This is the moving plate of a spring-applied brake, and 10,000 are needed a year. Six springs, 408 N together on an 87 mm circle, press it on a friction ring of 66 to 78.5 mm diameter; an electromagnet on the springs' side pulls it back over a gap of 0.15 mm, which wear may double. The magnet's poles are rings of 36 to 50 mm and 78 to 96 mm diameter. On the 87 mm circle stand three fixed 7.5 mm posts, and midway between them three screw heads 7 mm across. The plate slides along the posts, which take its share of the braking torque, 5 N m, and a 31 mm hub turns in its centre.

The plate has to carry flux as well as force, so it is mild steel, S235, stamped and then ground on both faces: a gap of 0.15 mm leaves no room for a bowed plate.

It covers both poles, 96 mm outside and 36 mm inside, which clears the hub by 2.5 mm. The thickness is 3.8 mm. Flux from the inner pole crosses π x 50 x 3.8 = 597 mm², which at 1.8 T carries 1.07 mWb. That pulls roughly 700 N, against 408 N of springs.

Six open notches, 7.7 mm wide, surround the posts and the screw heads. Each post has 0.1 mm a side, so the plate slides freely and can turn about 0.3 degrees in all. The 5 N m puts only 38 N on each post. The notches' mouths are rounded to 2 mm.

CAD program (build123d, mm):

```python
"""Armature."""

import math
from build123d import *

BRAKE_D = 96
BRAKE_BORE = 36
BRAKE_PCD = 87
ARMATURE_T = 3.8
SPACER_D = 7.5
SPACER_PLAY = 0.2


def turn(point, angle):
    c, s = math.cos(math.radians(angle)), math.sin(math.radians(angle))
    return (point[0] * c - point[1] * s, point[0] * s + point[1] * c, *point[2:])


def around(point, count, start=0):
    return [turn(point, start + 360 * k / count) for k in range(count)]


BRAKE_HOLES = around((BRAKE_PCD / 2, 0), 3)
SPACER_HOLES = around((BRAKE_PCD / 2, 0), 3, 60)


def notched_disc(bore, notches):
    """The armature's outline: each notch passes a post (SPACER in the names) or a screw's head."""
    width = SPACER_D + SPACER_PLAY
    with BuildSketch() as disc:
        Circle(BRAKE_D / 2)
        with PolarLocations(BRAKE_PCD / 2 + width, notches):
            SlotCenterToCenter(2 * width, width, mode=Mode.SUBTRACT)
        fillet([v for v in disc.vertices() if math.hypot(v.X, v.Y) > BRAKE_D / 2 - 0.01], 2)
        Circle(bore / 2, mode=Mode.SUBTRACT)
    return disc.sketch


with BuildPart() as armature:
    extrude(notched_disc(BRAKE_BORE, len(BRAKE_HOLES + SPACER_HOLES)), ARMATURE_T)

result = armature.part
```
